The far end of a cast cover over three robot motors needs holding at four points, at 800 pieces a year. Each piece spans from the motor plate, 10 mm thick with a Ø5.5 mm hole, to a faced boss inside the cover, where 6 mm of metal has a like hole; the two faces stand 203.0 mm apart once the cover's rim is shut. The rim must always close on its sealant before the posts bear. A 60 mm square motor passes alongside, its flank 6.5 mm from the post's centre line and, at one of the four, its lead plugs 6.0 mm from it, and the arm moves the whole assembly about in a dry hall.

If the post were even slightly too long, the cover's rim would stand open. It is therefore 202.9 mm long, 0.1 mm short, and the end screws draw the gap shut. General tolerances would swallow that 0.1 mm, so the drawings must hold the post's length and the boss's depth below the rim to ±0.04 mm each, which leaves a gap of 0.02 to 0.18 mm. Were plate and cover quite rigid, the post would stretch by 0.1 / 203 × 70,000 = 34 MPa, or 46 MPa beside the threads; the widest gap makes that 62 and 83 MPa. 6061-T6 bears that easily, and in practice the plate gives too.

A diameter of 10 mm leaves 1.5 mm to the motor's flank, 1.0 mm to its lead plugs and 2.5 mm of wall round an M5 thread. Both ends are tapped 14 mm deep. An M5 × 20 through the plate and an M5 × 16 through the cover each engage 10 mm, twice their diameter, as aluminium threads should.

Round bar needs only facing, a 0.5 mm chamfer and tapping. Both ends are alike, so a post can't be fitted the wrong way round.

The model, in CadQuery:

```python
"""Cover post."""

import cadquery as cq

REAR_X = -110
PLATE = 10
PLATE_X = REAR_X - PLATE
TAIL_X = -335
TAIL_WALL = 10
POST_SEAT_X = TAIL_X + TAIL_WALL + 2
POST_D = 10
POST_LENGTH = PLATE_X - POST_SEAT_X - 0.1
SCREW_D, SCREW_PITCH, SCREW_DEPTH = 5, 0.8, 14

r = SCREW_D / 2
core, floor = r - SCREW_PITCH / 2, -SCREW_DEPTH - 3 * SCREW_PITCH
tap = (
    cq.Workplane("XZ")
    .polyline([
        (0, floor - 0.36 * core),
        (core, floor),
        (core, -SCREW_DEPTH),
        (r, -SCREW_DEPTH),
        (r, 0.5),
        (0, 0.5),
    ])
    .close()
    .revolve(360, (0, 0), (0, 1))
)

result = (
    cq.Workplane("XY")
    .circle(POST_D / 2)
    .extrude(POST_LENGTH)
    .edges("%CIRCLE")
    .chamfer(0.5)
    .cut(tap.rotate((0, 0, 0), (1, 0, 0), 180))
    .cut(tap.translate((0, 0, POST_LENGTH)))
)
```
